Along the right side of a robot, the removable cover stands on the hull by way of this piece. Take widths from the centre plane, heights from the hull's flange and lengths from the deck's rear edge. The hull's flange spans widths 343 to 383 mm and ends at 962 mm. The deck's top is 79 mm high, and the sill continues it aft. A sloping side panel lands on it at widths of 383 to 389 mm, as far as 966 mm. From there the tail slopes down to the hull at 1,124 mm. The space inside floods with brackish water, so only the cover's weight acts. 20 a year.

One folded strip of 1.5 mm sheet in 316 does the work of three and saves two welds about a metre long. It is laser-cut and bent twice, into a channel that opens towards the centre plane.

The side leans outward, from 395 mm at the foot to 407 mm at the top. The foot turns inward for 52 mm and covers the full width of the hull's flange; it ends where that flange ends. The top turns inward for 32 mm, to 375 mm, so the side panel lands on it with 8 to 14 mm to spare and its seam has metal beneath.

The rear end of the side is cut to the slope of the tail. A 5 mm hole in the side lets water and air through as the cover floods and drains.

CAD program (build123d, mm):

```python
"""Sill right. x = 0 is the centre plane, with the right side at -x; the top of the hull's flange is z = 376, and the deck's rear edge is y = -407, with +y aft."""

from math import atan2, cos, degrees, sin, tan
from build123d import *

mount_at = [(-124, 185), (316, 173)]
tube = 40
wall_top = 376
rib_y = (-387, mount_at[0][0], mount_at[1][0], 695)
vent_d = 5
sill_vent_at = (-16, 417)
flange_x, flange_end = 343, 555                         # the shell's sills stand on the walls' flanges
skirt_t = 2
stern_y = rib_y[3] + tube / 2
skin = 1.5
deck_z = 455
deck_under = deck_z - skin
deck_plan = [(231, -719), (428, -686), (444.5, -669), (444.5, -407)]
cheek_rear = Vector(389, 559, deck_z)
sill_top_x, sill_foot_x, sill_foot_z = 407, 395, wall_top + skin
tail_y = stern_y + skirt_t
X, Y, Z = Vector(1, 0, 0), Vector(0, 1, 0), Vector(0, 0, 1)


def flip(p):
    return Vector(-p.X, p.Y, p.Z)


def through(a, b, c, toward):
    """The plane of three corners, its normal on the side of toward."""
    n = (b - a).cross(c - a).normalized()
    return Plane(a, (b - a).normalized(), n if n.dot(toward) > 0 else -n)


def on_plane(plane, x=None, y=None, z=None):
    """The point of a plane that has the two given coordinates."""
    free = X if x is None else Y if y is None else Z
    p = Vector(x or 0, y or 0, z or 0)
    return p + free * ((plane.origin - p).dot(plane.z_dir) / free.dot(plane.z_dir))


tail_plane = through(flip(cheek_rear), cheek_rear, Vector(0, tail_y, sill_foot_z), Z)


def fold(facets, t, toward, r=None, radii=None):
    """Bent sheet. facets: the corners of each flat, on one face of the sheet; each shares an edge with an earlier one.
    The thickness lies on the side of toward, seen from the first. radii: inside radii other than r, by facet."""
    facets = [[Vector(p) for p in f] for f in facets]
    normals, bends = [through(*facets[0][:3], Vector(toward)).z_dir], []
    rims = [list(zip(f, f[1:] + f[:1])) for f in facets]
    for j in range(1, len(facets)):
        i, p, along = next((i, p, (q - p).normalized()) for i in range(j) for p, q in rims[i] for edge in rims[j]
                           if all((e - p).cross((q - p).normalized()).length < 1e-4 for e in edge))
        inward = [sum(facets[k], Vector()) / len(facets[k]) - p for k in (i, j)]
        a, b = ((w - along * w.dot(along)).normalized() for w in inward)
        angle = atan2(b.dot(normals[i]), -b.dot(a))
        normals.append(normals[i] * cos(angle) + a * sin(angle))
        radius = (radii or {}).get(j, r or t) + t * (angle > 0)
        bends.append((i, j, p, along, a, b, angle, radius, radius * tan(abs(angle) / 2)))
    flats = [Solid.extrude(Face(Wire.make_polygon(f)), n * t) for f, n in zip(facets, normals)]
    for i, j, p, along, a, b, angle, radius, back in bends:
        for k, way in ((i, a), (j, b)):
            flats[k] = flats[k].split(Plane(p + way * back, z_dir=way)).solid()
    zones = []
    for i, j, p, along, a, b, angle, radius, back in bends:
        spans = [[(Vector(v) - p).dot(along) for v in flats[k].vertices() if (Vector(v) - p).dot(way) < back + 1e-4] for k, way in ((i, a), (j, b))]
        start, end = (p + a * back + along * d for d in (max(map(min, spans)), min(map(max, spans))))
        n = normals[i] if angle > 0 else -normals[i]
        section = Face(Wire.make_polygon([start, end, end + normals[i] * t, start + normals[i] * t]))
        zones.append(Solid.revolve(section, degrees(abs(angle)), Axis(start + n * radius, n.cross(a))))
    return flats[0].fuse(*zones, *flats[1:]).clean()


def turned(profile):
    """A turned body from its (diameter, z) corners."""
    with BuildPart() as body:
        with BuildSketch(Plane.XZ):
            Polygon(*[(d / 2, z) for d, z in profile], align=None)
        revolve(axis=Axis.Z)
    return body.part


def hole(at, way, d, depth, point=False):
    """What a drill takes out, from at along way."""
    tip = [(0, depth + 0.3 * d)] if point else [(0, depth)]
    return Plane(at, z_dir=way).location * turned([(0, 0), (d, 0), (d, depth), *tip])


def make_sill_left():
    front, rear = deck_plan[3][1], cheek_rear.Y
    top, foot = (sill_top_x, deck_under), (sill_foot_x, sill_foot_z)
    at = lambda xz, y: (xz[0], y, xz[1])
    with BuildPart() as sill:
        add(fold([[at(top, front), at(top, on_plane(tail_plane, x=0, z=deck_under).Y), at(foot, tail_y), at(foot, front)],
                  [at(top, front), at(top, rear), (375, rear, deck_under), (375, front, deck_under)],
                  [at(foot, front), at(foot, flange_end), (flange_x, flange_end, sill_foot_z), (flange_x, front, sill_foot_z)]], skin, X))
        side = through(Vector(at(top, front)), Vector(at(top, rear)), Vector(at(foot, front)), X)
        add(hole(on_plane(side, None, *sill_vent_at), side.z_dir, vent_d, skin), mode=Mode.SUBTRACT)
    return sill.part


result = mirror(make_sill_left(), Plane.YZ)
```
